- Hand lever of one pole of a two-pole 80 A breaker; it works the contacts through a wire link.
- Datum: its 2.5 mm pivot pin. Lever 47° above straight forward at ON, 43° below at OFF, 13° further to reset.
- Link: 1.5 mm wire, 4.3 mm from the axis, 65° from the lever towards ON, entering from the right to 1 mm from the middle.
- Case: front opening 10 mm wide, radius 7.2 mm, to be kept finger-safe. Pin bosses 16.8 mm apart. ON stop: a ledge 3.5 mm below the axis, from 6 mm behind it.
- Return spring, left: 5.7 mm inside, its leg 3.1 mm off the axis.
- Tie bar: socket 9 x 1.9 mm, 9.5 to 12.3 mm from the axis, staked at 10.7 mm.
- A sealing wire locks the lever.
- Push: 60 N at 11.5 mm. With welded contacts the link resists with 60 × 11.5 / 3.6 = 190 N.
- 200,000 yearly.

A drum with a short lever fills the case's opening at every angle. It is 14 mm across and 9.6 mm wide, which leaves 0.2 mm on each side. I mould it in PA6-GF30 V0, which insulates the hand from the mechanism. Recesses from both sides leave a 2 mm web and a 1.7 mm rim, but the plastic round the link's hole stays solid. There the wire bears with 190 / (1.5 × 3.8) = 33 MPa.

The 4 mm lever steps down to an 8 x 1.8 mm tongue for the tie bar. If one lever takes the whole push, the tongue's root sees 60 × 2 / 4.32 = 28 MPa.

A lug behind the drum meets the ledge at ON, with about 60 × 11.5 / 6.9 = 100 N. Hubs reach 8.3 mm each way and keep the drum central between the bosses. A peg on the left takes the spring's leg. Two 1.4 mm holes, for the sealing wire and the stake, are formed by one slide.

The model, in CadQuery:

```python
"""Handle. The lever points to -y."""

import math

import cadquery as cq

POLE = 27
DRAFT = 0.6
FIT = 0.15
AXLE = (-62, 33)
DRUM_R = 7
DRUM_W = 9.6
OFF = 43
SWING = 90
LEVER_T = 4
BAR_IN = 9.5
GROOVE = 1.8
GROOVE_END = 12.3
TONGUE_W = 8
SEAL_D, SEAL_Y = 1.4, -8.2
STAKE_D = 1.4
STAKE_Y = -10.7
LEDGE = 29.5  # stops the handle at on, and carries the return spring's leg
PIN_D = 2.5
HUB_R = 2.4
HUB_END = 8.3
CRANK = 4.3
CRANK_ON = 68
LINK_D = 1.5
RETURN_WIRE = 0.5
RETURN_R = 3.1


def polar(radius, angle):
    a = math.radians(angle)
    return (radius * math.cos(a), radius * math.sin(a))


STOP_LUG = (7.8, LEDGE + 0.05 - AXLE[1])  # before the turn by SWING - OFF


def at(x, angle=0):
    return cq.Workplane("YZ", origin=(x, 0, 0)).transformed(rotate=(0, 0, angle))


def coring(*corners):
    """A drafted ring pocket, limited to the sector within the corners."""
    depth = 1 - DRUM_W / 2
    face = DRUM_W / 2
    sector = at(face).polyline(corners).close().extrude(depth, taper=DRAFT)
    return (
        at(face).circle(DRUM_R - 1.7).extrude(depth, taper=DRAFT)
        .cut(at(face).circle(HUB_R + 0.3).extrude(depth, taper=-DRAFT))
        .intersect(sector)
    )


drum = at(0).circle(DRUM_R).extrude(DRUM_W / 2, taper=DRAFT)
bar = at(0).center(-BAR_IN / 2, 0).rect(BAR_IN, LEVER_T).extrude(DRUM_W / 2, taper=DRAFT)
lug = (
    at(0, SWING - OFF)
    .center(STOP_LUG[0] - 3 / 2, STOP_LUG[1] + 2.4 / 2)
    .rect(3, 2.4)
    .extrude(DRUM_W / 2, taper=DRAFT)
)

# tongue for the tie bar
tongue = (
    at(0)
    .center((0.1 - GROOVE_END - DRUM_R) / 2, 0)
    .rect(GROOVE_END - 0.1 - DRUM_R, GROOVE)
    .extrude(TONGUE_W / 2)
)

hub = at(DRUM_W / 2).circle(HUB_R).extrude(HUB_END - DRUM_W / 2, taper=DRAFT)

handle = (
    drum.union(bar)
    .union(lug)
    .union(tongue)
    .cut(coring(polar(20, 155), polar(20, 245), polar(20, 335)))
    .cut(coring((0, 0), polar(20, 25), polar(20, 80)))
    .union(hub)
    .mirror("YZ", union=True)
)

# peg for the return spring
peg = (
    at(-DRUM_W / 2, -OFF)
    .center(3.5, RETURN_R + RETURN_WIRE / 2 + 0.9)
    .circle(0.9)
    .extrude(-1.8)
)
handle = handle.union(peg)

pin_hole = at(0).circle((PIN_D + FIT) / 2).extrude(POLE, both=True)
link_hole = (
    at(0)
    .center(*polar(CRANK, CRANK_ON + SWING - OFF))
    .circle((LINK_D + FIT) / 2)
    .extrude(POLE, both=True)
)
handle = handle.cut(pin_hole).cut(link_hole)

for d, y in ((SEAL_D, SEAL_Y), (STAKE_D, STAKE_Y)):  # holes for a sealing wire and for the stake
    handle = handle.cut(cq.Workplane("XY").center(0, y).circle(d / 2).extrude(POLE, both=True))

result = handle
```
